The die of a rebar bender fits its post in two positions, half a turn apart, and this part keeps it on the post and in the chosen position, yet must come off with one hand tool. Measured from the post's top, the post is 35.8 mm across with a central M8 thread and a cross slot 10 mm wide and 5 mm deep, while the die's top lies 1 mm lower and has a slot 10 mm wide and 3 mm deep in line with it. Uneven contact with the bar can turn the die with about 100 N·m, the bar passes 23 mm from the post's axis, and 3,000 pieces a year are needed.

One key across the underside locks both slots, and one M8 screw holds it down. The cap rests on the post, not on the die, so a tight screw leaves the die 0.5 mm of play, until its slot's floor meets the key.

The key is 9.6 mm wide, with 0.2 mm each side so that it drops in by hand. It reaches 3.5 mm down: 2.5 mm into the die, and 0.5 mm short of the slot's floor. At 43.5 mm across, the cap stays inside the bar's path, and its key grips the die for 3.75 mm outside the die's bore at each end. There 100 N·m gives 2.5 kN on 9.4 mm², about 270 N/mm², which hardened C45 bears.

It is turned and parted from bar, and the key is milled on the parted side. The plate above is 3.5 mm thick, with a 1 mm chamfer round its top.

The model, in build123d:

```python
"""Die cap. Its key lies in the slots of post and die, and holds the die either way round."""

import math
from build123d import *

DIE_KEY_W, DIE_KEY_H, KEY_PLAY = 10, 3, 0.4
CAP_D, CAP_T, CAP_GAP, CAP_HOLE = 43.5, 3.5, 1, 8.4
CAP_KEY_H = CAP_GAP + DIE_KEY_H - 0.5
CAP_PROFILE = [(CAP_D / 2, -CAP_KEY_H), (CAP_D / 2, CAP_T - 1), (CAP_D / 2 - 1, CAP_T)]


def outline(corners, plane=Plane.XY):
    """The face within corners (u, v) or (u, v, radius)."""
    points, ends, arcs = [Vector(c[0], c[1]) for c in corners], [], []
    for k, (corner, p) in enumerate(zip(corners, points)):
        radius = corner[2] if len(corner) > 2 else 0
        back, on = (points[k - 1] - p).normalized(), (points[(k + 1) % len(points)] - p).normalized()
        half = math.acos(max(-1, min(1, back.dot(on)))) / 2
        ends.append((p + back * (radius / math.tan(half)), p + on * (radius / math.tan(half))))
        arcs.append([Edge.make_three_point_arc(ends[k][0], p + (back + on).normalized() * (radius / math.sin(half) - radius), ends[k][1])] if radius else [])
    edges = [e for k in range(len(points)) for e in (*arcs[k], Edge.make_line(ends[k][1], ends[(k + 1) % len(points)][0]))]
    face = Face(Wire(edges))
    return plane * (face if face.normal_at().Z > 0 else -face)


def turn_z(profile, mode=Mode.ADD):
    """Revolves a half section (r, z) about z."""
    revolve(outline(profile, Plane.XZ), Axis.Z, mode=mode)


def to_axis(profile, bore_d=0):
    """The half section between a turned profile and the axis, or a plain bore."""
    return [(bore_d / 2, profile[0][1]), *profile, (bore_d / 2, profile[-1][1])]


with BuildPart() as cap:
    turn_z(to_axis(CAP_PROFILE, CAP_HOLE))
    with BuildSketch():
        with GridLocations(0, CAP_D + DIE_KEY_W - KEY_PLAY, 1, 2):
            Rectangle(2 * CAP_D, CAP_D)
    extrude(amount=-CAP_KEY_H, mode=Mode.SUBTRACT)

result = cap.part
```
